Test cocks on outdoor valves fill with dirt and insects unless their open ends are covered, and loose covers get lost. This cover has to stay with its cock for years. From the boss that the cock screws into, the cock has a neck 13.3 mm across and 3 mm long, then a round body of 18 mm up to 21 mm, then a hexagon 17.5 mm across flats (20.2 mm over the corners) up to its open end at 29.5 mm. A clip may fill the space round the body up to 20.7 mm. The cock's thread, also 13.3 mm, is free before assembly. The cover must go on and off by hand, in sun and frost; 12,000 are needed a year.

Cap, strap and ring are one moulding in soft TPE, so there is nothing to join or lose. All three start from one flat face, which makes the tool simple.

The ring has an 11.3 mm hole. It is stretched about 18% over the thread before the cock is screwed in, and then sits captive on the neck between boss and body. At 2.5 mm thick it fits the 3 mm neck.

The cap's bore narrows from 19.2 to 18.9 mm, so the hexagon's corners stretch it 5 to 7% and hold it by friction. A mouth of 20.6 mm leads it on. It is 12.5 mm deep inside, enough to cover the whole 8.5 mm hexagon even when a clip stops it at 20.7 mm.

The strap is 5 mm wide, with 87 mm between the centres of ring and cap, which leaves slack to bend out and bring the cap back to the cock's open end.

The part in OpenSCAD (millimetres):

```openscad
// Tethered cap. Pushes over the hexagon of a test cock.

$fn = 96;

PORT_D = 13.3;
RING_D = 27;
STRAP_L = 87;
STRAP_W = 5;
STRAP_T = 2.5;
STRAP_FILLET = 6;
CAP_D = 23;
CAP_BORE = 19.2;
CAP_H = 14;
CAP_TAPER = 0.3;
CAP_FILLET = 2;
eps = 0.01;

module strap() {
    linear_extrude(STRAP_T)
        difference() {
            // Round the inner corners where the strap meets the ring
            offset(r = -STRAP_FILLET) offset(delta = STRAP_FILLET)
                union() {
                    circle(d = RING_D);
                    translate([0, -STRAP_W / 2]) square([STRAP_L, STRAP_W]);
                }
            circle(d = PORT_D - 2);
        }
}

module cap() {
    // Top fillet, tangent to the tapered wall
    a = atan(CAP_TAPER / CAP_H);
    z = CAP_H - CAP_FILLET;
    x = CAP_D / 2 - CAP_TAPER * z / CAP_H - CAP_FILLET / cos(a);
    steps = 24;

    rotate_extrude()
        polygon(concat(
            [[0, 0], [CAP_D / 2, 0]],
            [for (i = [0:steps])
                let (t = a + (90 - a) * i / steps)
                [x + CAP_FILLET * cos(t), z + CAP_FILLET * sin(t)]],
            [[0, CAP_H]]
        ));
}

module bore() {
    rotate_extrude()
        polygon([
            [0, -eps],
            [CAP_BORE / 2 + 0.7, -eps],
            [CAP_BORE / 2 + 0.7, 0],
            [CAP_BORE / 2, 1],
            [CAP_BORE / 2 - 0.15, CAP_H - 1.5],
            [0, CAP_H - 1.5],
        ]);
}

difference() {
    union() {
        strap();
        translate([STRAP_L, 0, 0]) cap();
    }
    translate([STRAP_L, 0, 0]) bore();
}
```
